- Stiffens the lid of a drone case so that kit stacked on top never presses on the aircraft.
- Lies against the underside of a 5 mm plywood lid panel, running front to back.
- A foam border inside the lid leaves 879 mm between front and rear. The lid's frame supports the panel over a span of about 920 mm.
- The aircraft's dome reaches to 59.5 mm below the panel. A 4 mm foam sheet must still fit under the rib, with a safe gap left for bending.
- Three ribs, 260 mm apart, share 50 kg spread over the lid: 164 N each.
- Dry inside; the lid is lifted by hand, so weight matters.
- 180 a year.

Bending is the whole question here: the rib may sag, but not as far as the dome. A planed spruce batten is light, glues well to plywood and only needs sawing to length.

I stand it 25 mm high and 20 mm wide. With 164 N spread over 920 mm, and no help counted from the panel, it sags 5 x 164 x 920³ / (384 x 10,000 x 26,040) = 6.4 mm. The stress is about 9 MPa.

Below the rib and its foam sheet, 30.5 mm remains to the dome, so the sag uses about a fifth of the room. Laid flat, the same batten would sag half as much again.

The length is 878 mm, half a millimetre short of the foam border at each end. The section stays plain, with no holes to weaken it.

The part in CadQuery (millimetres):

```python
"""Lid rib."""

import cadquery as cq

CASE_W = 940
RIM_W = 10
CUT_GAP = 0.5  # left at sawn and routed ends
LID_GRID, GRID_RIB = 25, 20  # open layer behind the lid's foam
FOAM_INSET = RIM_W + CUT_GAP
LID_RIB_L = CASE_W - 2 * FOAM_INSET - 2 * (GRID_RIB + CUT_GAP)

result = cq.Workplane("XY").box(LID_RIB_L, GRID_RIB, LID_GRID)
```
